Below the head of a dispensing robot, the end of a vertical slide, 60 mm wide and 10 mm thick with M5 threads on its middle plane at 0 and ±20 mm, must carry a glue valve or another tool. The valve's bracket stands against a vertical face 37 mm in front of that plane, on a line 3 mm below the slide's end, with M4 screws at ±19 mm and 3 mm dowels at ±11 mm, and other tools use M4 screws at ±30 mm on the same line; at the top of the stroke the head's cover is 15 mm above the slide's end. Up to 49 N hangs 57 mm in front of the plane, the valve must come back to its place after cleaning, and the yearly number is 300.

A flat plate across the slide's end does this, 76 mm wide, 72 mm deep and 10 mm thick, milled from aluminium 6061 bar. The thickness comes from the front edge: an M4 thread in its middle leaves 3 mm above and below. Bending hardly counts. 49 N at 57 mm gives 2.8 N m, and the weakest section, 46 x 8 mm between the sunk screws, sees 6 MPa.

A groove 2 mm deep and 10.1 mm wide takes the slide's end, so the plate can't turn on its screws; small chamfers lead it in. The load tips the plate about the slide's rear edge, only 5 mm behind the screws. That makes 49 N x 62 mm / 5 mm = 0.6 kN, shared by three M5 screws. Their heads are sunk from below, clear of the work.

The front edge has the bracket's two threads, two reamed holes with pressed dowels that find the valve's place again, and the outer pair of threads for other tools.

CAD program (CadQuery, mm):

```python
"""Tool plate. Takes the slide's end in a groove, and the valve's bracket on its front edge.

Here x is across, y up and z forward, so UP and DOWN point forward and back. The slide's end is at y = 319, its middle plane at z = 25.
"""

import math
import cadquery as cq

NEEDLE_Y = 230
CARRIED_Z = 20
MOUNT_T = 8
BEAM_Y = 377
SPACER_Z = (41, 57)
HEAD_Y = BEAM_Y - SPACER_Z[1] - MOUNT_T
SLIDE_T = 10
TOOL_HALF, TOOL_Y, TOOL_REAR, TOOL_GROOVE, GROOVE_LEAD, TOOL_HOLE_X = 38, (311, 321), -10, 2, 0.7, 30
VALVE_W = 28
BRACKET_T = 6
BRACKET_SCREW_X = 19
BRACKET_DOWEL_X = 11
TOOL_FRONT = HEAD_Y - NEEDLE_Y - VALVE_W / 2 - BRACKET_T
PITCH = {3: 0.5, 4: 0.7, 5: 0.8, 6: 1, 8: 1.25}
CLEARANCE = {3: 3.4, 4: 4.5, 5: 5.5, 6: 6.6, 8: 9}
COUNTERBORE = {3: 6, 4: 8, 5: 10, 6: 11}
DOWEL_PRESS = 0.02  # a dowel is pressed into one piece, and slips into the other
POINT = math.tan(math.radians(31))  # of a 118 degree drill


def pm(size):
    return (-size, size)


def about(middle, size):
    return (middle - size / 2, middle + size / 2)


def drill(mouth, r, depth, first, deep):
    """A blind hole's tool, down from the origin. first, deep: the first drill's diameter, and how deep that diameter goes."""
    return (
        cq.Workplane("XZ")
        .polyline([
            (0, 0),
            *mouth,
            (r, -depth),
            (first / 2, -depth),
            (first / 2, -deep),
            (0, -deep - first / 2 * POINT),
        ])
        .close()
        .revolve(360, (0, 0), (0, 1))
    )


def tapped(size, depth):
    pitch = PITCH[size]
    return drill([(size / 2, 0)], size / 2, depth, round(size - pitch + 0.01, 1), depth + 1.6 * pitch)


def reamed(d, depth):
    """H7, with a lead-in of 0.3."""
    return drill([(d / 2 + 0.3, 0), (d / 2, -0.3)], d / 2, depth, round(d - 0.2, 1), depth + 0.52)


SLIDE_Z, SLIDE_FOOT = (CARRIED_Z, CARRIED_Z + SLIDE_T), TOOL_Y[1] - TOOL_GROOVE
TOOL_SCREW_X = (-20, 0, 20)
TOOL_T, SLIDE_GROOVE = TOOL_Y[1] - TOOL_Y[0], about(sum(SLIDE_Z) / 2, SLIDE_T + 0.1)

plate = (
    cq.Workplane("XZ", origin=(0, TOOL_Y[1], 0))
    .center(0, (TOOL_REAR + TOOL_FRONT) / 2)
    .rect(2 * TOOL_HALF, TOOL_FRONT - TOOL_REAR)
    .extrude(TOOL_T)
    .edges("|Y")
    .fillet(1.5)
)

# the slide's groove, with a lead-in along both edges
groove = (
    cq.Workplane("YZ")
    .polyline([
        (SLIDE_FOOT, SLIDE_GROOVE[0]),
        (TOOL_Y[1] - GROOVE_LEAD, SLIDE_GROOVE[0]),
        (TOOL_Y[1], SLIDE_GROOVE[0] - GROOVE_LEAD),
        (TOOL_Y[1], SLIDE_GROOVE[1] + GROOVE_LEAD),
        (TOOL_Y[1] - GROOVE_LEAD, SLIDE_GROOVE[1]),
        (SLIDE_FOOT, SLIDE_GROOVE[1]),
    ])
    .close()
    .extrude(TOOL_HALF, both=True)
)
plate = plate.cut(groove)

# the slide's screws, counterbored from below
plate = (
    plate.copyWorkplane(cq.Workplane("XZ", origin=(0, TOOL_Y[0], 0)))
    .pushPoints([(x, sum(SLIDE_Z) / 2) for x in TOOL_SCREW_X])
    .cboreHole(CLEARANCE[5], COUNTERBORE[5], 5.2)
)

# bracket screws, bracket dowels and spare holes in the front edge
for tool, hole_x in (
    (tapped(4, 10), BRACKET_SCREW_X),
    (reamed(3 - DOWEL_PRESS, 5), BRACKET_DOWEL_X),
    (tapped(4, 10), TOOL_HOLE_X),
):
    for x in pm(hole_x):
        plate = plate.cut(tool.translate((x, sum(TOOL_Y) / 2, TOOL_FRONT)))

result = plate
```
